A short pipe leads air out of a trumpet's valve casing into a tube that runs lengthwise beside it. The casing has an 18.6 mm outside, a 16.6 mm bore and a 12.75 mm port, whose axis passes through the casing's axis at 30° to the tube. The tube's axis runs 6.43 mm to one side of the casing's axis. Its bore is 12.75 mm, and it laps 3 mm over the pipe's open end, which lies 19.5 mm from the casing's axis, measured along the tube.

Nothing may stand into the casing's bore, where a piston slides. The air passage is 11.7 mm throughout, carries wet breath at up to 0.15 bar, and should turn gently. Two go into each trumpet, so 2,400 a year; the shop can't expand tube ends in dies.

Both ends have to be round to enter 12.75 mm seats, yet bending makes a tube slightly oval. So I start with more metal than the seats allow: C260 brass tube, 13 mm outside with a 0.65 mm wall, which already has the 11.7 mm bore.

It is bent 30° on a mandrel at a 20 mm radius, about one and a half diameters. Long straight ends give the bender its grip and are cut off afterwards. The bend starts 7.5 mm from the casing's axis, which brings the open end out at the 6.43 mm offset.

Each end is then milled round to 12.7 mm, leaving a nominal wall of 0.5 mm. At the open end this covers 3.1 mm: the 3 mm lap and a 0.1 mm gap for solder. At the root it reaches 9.3 mm from the casing's axis, which is 1.8 mm into the bend, and thins the wall there to 0.38 mm on the inside of the bend. That is still ample: 0.15 bar stresses it by only about 0.2 MPa. The root is trimmed to a radius of 8.3 mm, flush with the casing's bore. Silver plate covers the outside.

CAD program (FreeCAD, mm):

```python
"""Knuckle."""

from math import cos, radians, sin

import FreeCAD as App
import Part
from FreeCAD import Vector

TUBE, WALL = 12.7, 0.5
BORE = TUBE - 2 * WALL
DRAWN = 13  # the tube as bought, of the same bore; its ends are milled to TUBE after bending
SOLDER_GAP = 0.1
CASING_D = 18.6
CASING_BORE = 16.6
KNUCKLE, KNUCKLE_R, KNUCKLE_LEAD, KNUCKLE_END, KNUCKLE_LAP = 30, 20, 7.5, 19.5, 3  # angle; bend radius; from the casing's axis to the bend, and along the tube to the open end; lap
KNUCKLE_SPIGOT = KNUCKLE_LAP + SOLDER_GAP  # the milled length at the open end
TRIM_R = CASING_BORE / 2  # knuckles are brazed in a jig and reamed flush with the casing's bore


def bend_point(radius, angle):
    """The point at an angle along the knuckle's bend."""
    a = radians(angle)
    return Vector(KNUCKLE_LEAD + radius * sin(a), radius * (1 - cos(a)), 0)


KNUCKLE_START = 5
KNUCKLE_TAIL = KNUCKLE_END - KNUCKLE_LEAD * cos(radians(KNUCKLE)) - KNUCKLE_R * sin(radians(KNUCKLE))


def make_tube(origin, direction, d, bore, length):
    outer = Part.makeCylinder(d / 2, length, origin, direction)
    return outer.cut(Part.makeCylinder(bore / 2, length, origin, direction))


# Along x from start to lead, a bend toward +y, and a straight tail.
start = Vector(KNUCKLE_START, 0, 0)
lead = Vector(KNUCKLE_LEAD, 0, 0)
bend_end = bend_point(KNUCKLE_R, KNUCKLE)
direction = Vector(cos(radians(KNUCKLE)), sin(radians(KNUCKLE)), 0)
path = Part.Wire([
    Part.LineSegment(start, lead).toShape(),
    Part.Arc(lead, bend_point(KNUCKLE_R, KNUCKLE / 2), bend_end).toShape(),
    Part.LineSegment(bend_end, bend_end + direction * KNUCKLE_TAIL).toShape(),
])


def sweep_circle(d):
    profile = Part.Wire([Part.makeCircle(d / 2, start, Vector(1, 0, 0))])
    return path.makePipeShell([profile], True, False, 1)


spigot_start = bend_end + direction * (KNUCKLE_TAIL - KNUCKLE_SPIGOT)

knuckle = sweep_circle(DRAWN).cut(sweep_circle(BORE))
knuckle = knuckle.cut(make_tube(Vector(0, 0, 0), Vector(1, 0, 0), 2 * TUBE, TUBE, CASING_D / 2))
knuckle = knuckle.cut(make_tube(spigot_start, direction, 2 * TUBE, TUBE, CASING_D / 2))
knuckle = knuckle.cut(Part.makeCylinder(TRIM_R, 2 * TUBE, Vector(0, 0, -TUBE)))

result = knuckle
Part.show(result)
```
